- Job: close a two-blade folding propeller hub on the side away from the motor, and steady the free ends of the blade pivots.
- 600 a year.
- Datum: the shaft axis. Four M3 screws on a 20 mm circle, at 45° to the blade line, pass through to the motor. The hub's centre hole is 10 mm.
- The blade pivots are 6 mm shoulders, 26 mm each side of the axis. Their heads lie over the plate, 2.3 mm above the top of the post, which limits its thickness.
- The plate rests on a post 29 x 24 mm. Beyond the post, a spring washer 18 mm across pushes on it at each pivot with 133 N.
- Each blade pulls outward with about 1.1 kN (estimate) at 3,600 rpm. The hub's yoke shares this.
- The blades fold past the plate, which must not add drag or imbalance.

The blades pull the plate in its own plane and the spring washers bend it only moderately, so flat sheet is enough: 6061-T6, 2.28 mm thick to fit under the pivots' heads, laser-cut. The two pivot holes decide how true the blades run, so they are drilled to 6.1 mm in a jig after cutting.

If the plate had to take a blade's whole pull, the hole would bear 1,100 N / (6 x 2.28 mm) = 80 MPa. The ends are rounded to a 9 mm radius, which leaves 5.9 mm beside each hole and about 40 MPa there. The same radius gives the 18 mm spring washer a full seat. The washer pushes the plate away from the post, but the pivots' heads stop it after 0.02 mm. Without them it would bend at the M3 screws, 18.9 mm away, where their holes leave 17.2 mm of its 24 mm width: 133 N x 18.9 mm / (17.2 x 2.28² / 6 mm³) = 169 MPa. A blade's whole pull would add 28 MPa there, and 6061-T6 yields at about 240 MPa.

The outline runs straight from these ends to the corners of the post. It covers what it must and no more, and it is symmetrical about the shaft, so it adds no imbalance of its own. A 10 mm centre hole and four 3.4 mm screw holes complete it.

The part in build123d (millimetres):

```python
"""Hub plate."""

import math
from build123d import *

SIDES = (-1, 1)
M3_CLEAR = 3.4
HUB_CIRCLE = 20
HUB_PILOT = 10
PIVOT_R = 26
YOKE_END_R = 9
POST_X = 14.5
POST_Y = 12
POST_R = 3
HUB_PLATE_T = 2.28


class Bore(BasePartObject):
    """A round hole between two points; a bare number is a height on the z axis."""

    def __init__(self, d, start, end):
        a, b = (Vector(0, 0, p) if isinstance(p, (int, float)) else Vector(p) for p in (start, end))
        super().__init__(Solid.make_cylinder(d / 2, (b - a).length, Plane(a, z_dir=b - a)), mode=Mode.SUBTRACT)


class Belt(BaseSketchObject):
    """The outline of a belt round circles (x, y, radius), given anticlockwise."""

    def __init__(self, circles, mode=Mode.ADD):
        pairs, edges = list(zip(circles, circles[1:] + circles[:1])), []
        turns = [math.atan2(b[1] - a[1], b[0] - a[0]) - math.acos((a[2] - b[2]) / math.dist(a[:2], b[:2])) for a, b in pairs]
        rim = lambda c, t: (c[0] + c[2] * math.cos(t), c[1] + c[2] * math.sin(t))
        for (a, b), t, u in zip(pairs, turns, turns[1:] + turns[:1]):
            edges.append(Edge.make_line(rim(a, t), rim(b, t)))
            if b[2]:
                edges.append(Edge.make_three_point_arc(rim(b, t), rim(b, t + (u - t) % math.tau / 2), rim(b, u)))
        super().__init__(Face(Wire(edges)), mode=mode)


def polar(radius, angle, centre=(0, 0)):
    return centre[0] + radius * math.cos(math.radians(angle)), centre[1] + radius * math.sin(math.radians(angle))


def bolt_circle(d, count=4, start=45, centre=(0, 0)):
    return [polar(d / 2, start + 360 * k / count, centre) for k in range(count)]


def hub_outline():
    with BuildSketch() as outline:
        x, y = POST_X - POST_R, POST_Y - POST_R
        Belt([(PIVOT_R, 0, YOKE_END_R), (x, y, POST_R), (-x, y, POST_R), (-PIVOT_R, 0, YOKE_END_R), (-x, -y, POST_R), (x, -y, POST_R)])
    return outline.sketch


with BuildPart() as plate:
    extrude(hub_outline(), HUB_PLATE_T)
    Bore(HUB_PILOT, 0, HUB_PLATE_T)
    with Locations(bolt_circle(HUB_CIRCLE)):
        Bore(M3_CLEAR, 0, HUB_PLATE_T)
    with Locations([(s * PIVOT_R, 0) for s in SIDES]):
        Bore(6.1, 0, HUB_PLATE_T)

result = plate.part
```
